The finger rest of a hand-held instrument slides along a slot in the handle's wall. Inside the wall, a shutter must clamp the rest by friction and keep the slot closed. Datum: the wall's flat inner face, on the axis of the rest's upper stud.

1. Two studs, up to 4.0 mm thick, pass through the slot 5 mm apart, one above the other. The lower one ends 1.2 mm inside the wall.
2. The slot is 17 x 4.3 mm. The rest travels 8 mm, and the slot stays covered throughout.
3. A recess 10 mm wide and 36 mm long, centred on the travel, gives room.
4. A spring, 6.4 mm outside, sits round the upper stud and presses the shutter outward with 31 N. An 8 mm washer on the stud's end, 6.4 mm inside the wall, holds the spring.
5. A load on the rest must not lift it more than 0.5 mm.
6. Dry, 15 to 40 °C. Yearly need: 10,000.

This piece rubs on the wall at every adjustment under 31 N, so I mould it in acetal, which slides without grease. It is parted at the top of its plate, which keeps the seam off the sliding face.

The plate is 9.4 x 26.6 mm and 1.2 mm thick. That length overlaps the slot by 0.8 mm at both ends of the travel. The width lays 2.5 mm on the wall at each side of the slot, and the spring presses close above those strips. Two 4.2 mm holes fit the studs, so the shutter follows the rest without turning.

Round the spring stands a cup, 6.1 mm high from the sliding face. The washer is 6.4 mm from the wall, so a load that lifts the rest compresses the spring by only 0.3 mm before the washer lands on the cup's rim. The cup is open on its lower side, over the lower stud.

The part in build123d (millimetres):

```python
"""Rest shutter. A plate on both studs of the finger rest, with a cup round the spring that presses it on the track."""

import math
from build123d import *

CUT = Mode.SUBTRACT
UP = (Align.CENTER, Align.CENTER, Align.MIN)
TRACK_T = 2.6
REST_TRAVEL = 8
STUD_GAP = 5
STUD_D, SHUTTER_W, SHUTTER_T, SHUTTER_LAP = 4, 9.4, 1.2, 0.8  # the shutter closes the slot from inside at every setting
STUD_L = 9
REST_LIFT = 0.3
REST_SPRING = (0.9, 6.4, 2, 7, TRACK_T + SHUTTER_T, STUD_L)


def cone(start, end, d, draft=0.0):
    """A pin, boss or hole of diameter d at its start, widening toward its end."""
    way = Vector(end) - Vector(start)
    if not draft:
        return Solid.make_cylinder(d / 2, way.length, Plane(start, z_dir=way))
    return Solid.make_cone(d / 2, d / 2 + way.length * math.tan(math.radians(draft)), way.length, Plane(start, z_dir=way))


def pad(plane, width, height, depth, draft=0.0, corner=0.0):
    """A rectangular block that stands on a plane and widens away from it."""
    with BuildPart() as block:
        for rise in (0, depth):
            grow = abs(rise) * math.tan(math.radians(draft))
            with BuildSketch(plane.offset(rise)):
                RectangleRounded(width + 2 * grow, height + 2 * grow, corner + grow) if corner else Rectangle(width + 2 * grow, height + 2 * grow)
        loft(ruled=True)
    return block.part


def level(z, y=0, x=0):
    return Plane((x, y, z))


length, cup = 2 * (REST_TRAVEL + SHUTTER_LAP) + STUD_GAP + STUD_D, STUD_L - TRACK_T - REST_LIFT
with BuildPart() as shutter:
    add(pad(level(0, -STUD_GAP / 2), SHUTTER_W, length, SHUTTER_T, corner=1.5))
    add(cone((0, 0, cup), (0, 0, SHUTTER_T), REST_SPRING[1] + 2.4, 0.6))
    add(cone((0, 0, SHUTTER_T), (0, 0, cup), REST_SPRING[1] + 0.4, 0.6), mode=CUT)
    with Locations((0, 0), (0, -STUD_GAP)):
        Cylinder(STUD_D / 2 + 0.1, SHUTTER_T, align=UP, mode=CUT)
    add(pad(level(SHUTTER_T, -STUD_GAP), STUD_D + 0.4, STUD_GAP + 1, cup, 1), mode=CUT)  # the cup is open over the lower stud

result = shutter.part
```
